- Side wall of a belt conveyor section 1,770 mm long; each of two sections a year has a front and a rear one.
- Heights from the floor: belt bed top 997 mm, leg tops 845 mm, legs 150 mm from each end.
- Rollers: axis 943 mm high, 60 mm from each end, shaft 22 mm. The tail roller shifts 30 mm inward and 10 mm outward for belt tension. Bearings bolt on outside with M8 square-neck bolts, 45 mm above and below the axis.
- M6 points: two cross stays at mid-length (872 and 942 mm); guide brackets 235 mm from each end (920 and 945 mm).
- Motor torque arm: M8, 160 mm from the drive end, 933 mm high.
- M4 threads: photo-eye on the rear wall, 400 mm from the tail end (920 and 945 mm); under the front wall's flange, 30 mm in from the outer face, the junction box (262 and 418 mm from the drive end) and the earth screw (490 mm).
- Load: six 25 kg cartons on a section.
- Wiped down every shift.

Daily wiping decides the material: 304 stainless, 4 mm, left bare. The wall stands from 845 to 997 mm, level with the bed, so it does not rise beside the belt. A 50 mm flange turned inward at the bottom gives the legs a seat and stiffens the edge. Half of six cartons is 736 N; between legs 1,470 mm apart the web alone sees about 9 MPa.

Each end has a 26 mm slot open to the outside, so a welded roller slides in with its shaft. The bearing bolts sit in 9 mm slots that allow the 40 mm of take-up and keep the square necks from turning. The upper slot leaves only 4.5 mm of metal above it, which is the tight spot.

Only the tail end needs the adjustment, but I give both ends the same slots. The same piece then serves front and rear, turned end for end: one laser program and one bend. Bracket holes take clinch nuts, because the inside is closed off once the belt is on.

The model, in CadQuery:

```python
"""Conveyor side. x runs from mid-length, y is the height from the floor, and the outer face lies on z = 0 with the flange toward +z.
The drive end is at -x on the rear wall and at +x on the front one."""

import cadquery as cq

SECTIONS = {"left": (-3115, 2200), "centre": (-905, 1770), "right": (875, 1770)}
CONVEYOR_Z = 1000
BAND_T = 3
SIDE_Z, SIDE_T, SIDE_FLANGE = (845, 997), 4, 50
ROLLER_D = 108
ROLLER_END = 60
TAKE_UP = (-30, 10)  # a new belt is spliced with the tail roller right in; it stands here as run in
STAYS = (872, 942)
ROLLER_Z = CONVEYOR_Z - BAND_T - ROLLER_D / 2
SHAFT_BAR = 22
UNIT_BOLTS = (-45, 45)
ARM_REACH = 100
BRACKET_END = 235
BRACKET_SCREWS = (920, 945)
EYE_END = 400
JUNCTION_END, JUNCTION_SCREWS, BOND_END = 340, (-78, 78), 490  # junction box and earth screw
METRIC = {4: (0.7, 4.5, 7, 8), 5: (0.8, 5.5, 8.5, 10), 6: (1, 6.6, 10, 11), 8: (1.25, 9, 13, 15), 10: (1.5, 11, 16, 18)}
CLINCH = {4: (5.4, 7.9, 2), 6: (8.7, 11, 4)}  # clinch nuts: hole, body, its height
BEND = 1.5


def folded(x, y, t, front):
    """Sheet on z = 0 with a flange bent up at its front edge."""
    (y0, y1), r = y, (BEND + 1) * t
    return (
        cq.Workplane("YZ", origin=(x[0], 0, 0))
        .moveTo(y1, 0)
        .lineTo(y0 + r, 0)
        .tangentArcPoint((-r, r))
        .lineTo(y0, front)
        .lineTo(y0 + t, front)
        .lineTo(y0 + t, r)
        .tangentArcPoint((r - t, t - r))
        .lineTo(y1, t)
        .close()
        .extrude(x[1] - x[0])
    )


SHORT = SECTIONS["centre"][1]
length = SHORT

ends = lambda reach: [s * (length / 2 - reach) for s in (-1, 1)]

result = (
    folded((-length / 2, length / 2), SIDE_Z, SIDE_T, front=SIDE_FLANGE)
    .copyWorkplane(cq.Workplane("XY"))
    .pushPoints([(x, ROLLER_Z) for x in ends(0)])
    .slot2D(2 * (ROLLER_END - TAKE_UP[0]) + SHAFT_BAR + 4, SHAFT_BAR + 4)
    .cutBlind(SIDE_T)
    .pushPoints([(x, ROLLER_Z + z) for x in ends(ROLLER_END - sum(TAKE_UP) / 2) for z in UNIT_BOLTS])
    .slot2D(TAKE_UP[1] - TAKE_UP[0] + 6 + 9, 9)  # the bolts' square necks stop 3 short of each end
    .cutBlind(SIDE_T)
    .pushPoints([(x, ROLLER_Z - 10) for x in ends(ROLLER_END + ARM_REACH)])
    .circle(METRIC[8][1] / 2)
    .cutBlind(SIDE_T)
    .pushPoints([(0, z) for z in STAYS])
    .circle(METRIC[6][1] / 2)
    .cutBlind(SIDE_T)
    .pushPoints([(x, z) for x in ends(BRACKET_END) for z in BRACKET_SCREWS])
    .circle(CLINCH[6][0] / 2)
    .cutBlind(SIDE_T)
    .pushPoints([(ends(EYE_END)[1], z) for z in BRACKET_SCREWS])
    .circle(4 / 2)
    .cutBlind(SIDE_T)
    .copyWorkplane(cq.Workplane("XZ", origin=(0, SIDE_Z[0], 0)))
    .pushPoints([(x, 30) for x in [ends(JUNCTION_END)[1] + u for u in JUNCTION_SCREWS] + ends(BOND_END)[1:]])
    .circle(4 / 2)
    .cutBlind(-SIDE_T)
)
```
